A machine's control panel stands on an arm that swings by hand through 62 degrees about an upright pin. The pin is what we need.

- Two fixed lugs, each 19 mm thick with a 30 mm bore, stand 204 mm apart.
- Between them turns the arm's hub with two bronze bushes of 30.04 mm bore. The middle of each bush is 25 mm from the middle of the nearest lug.
- The hub rests on the lower lug, so the pin carries no weight from it.
- A set screw in the upper lug points at the bore's axis.
- Cables pass 35 mm below the lower lug.
- The pin is put in from above, through both bushes.
- Load: panel and arm, an estimated 320 N at 390 mm, and a push of 200 N on the panel's top edge, 1260 mm above the hub's middle, make 377 N m. Over bushes 173 mm apart, and with half the push added, that is up to 2300 N on a bush.
- Yearly need: 50.

A bush pushes sideways on the pin with up to 2300 N, 25 mm from the middle of a lug. In a 30 mm shank this gives at most 2300 x 25 / 2640 = 22 N/mm², so strength is no problem. I choose C45 because the shank is also the running surface of the bushes.

The shank is turned to 29.96 mm. It has 0.04 mm of play in the lugs, enough to slide in by hand, and 0.08 mm in the bushes. It is plain over its whole length, so the set screw can bear on it at any angle and keep it from turning.

Under the head the pin is 242 mm long and ends flush with the lower lug, away from the cables. The head, 38 mm across and 5 mm high, rests on the upper lug and carries only the pin's own weight.

A 3 mm taper at the lower end finds the second bush and the lower lug during assembly.

CAD program (OpenSCAD, mm):

```openscad
// Pivot pin.

$fn = 96;

LUG_T = 19.05;
LEAD_IN = 1;
PIN_D = 30;
PIVOT_GAP = [172, 376];
PIN_HEAD = [38, 5];
PIN_PLAY = 0.04;

function inset(span, by) = [span[0] + by, span[1] - by];

// An outline of [diameter, z], revolved about z.
module turned(corners) {
    rotate_extrude()
        polygon([for (c = corners) [c[0] / 2, c[1]]]);
}

module pivot_pin() {
    span = inset(PIVOT_GAP, -LUG_T);
    low = span[0];
    top = span[1];
    d = PIN_D - PIN_PLAY;
    head = PIN_HEAD[0];
    h = PIN_HEAD[1];

    turned([
        [0, low],
        [PIN_D - 3, low],
        [d, low + 3],
        [d, top],
        [head, top],
        [head, top + h - LEAD_IN],
        [head - 2 * LEAD_IN, top + h],
        [0, top + h]
    ]);
}

pivot_pin();
```
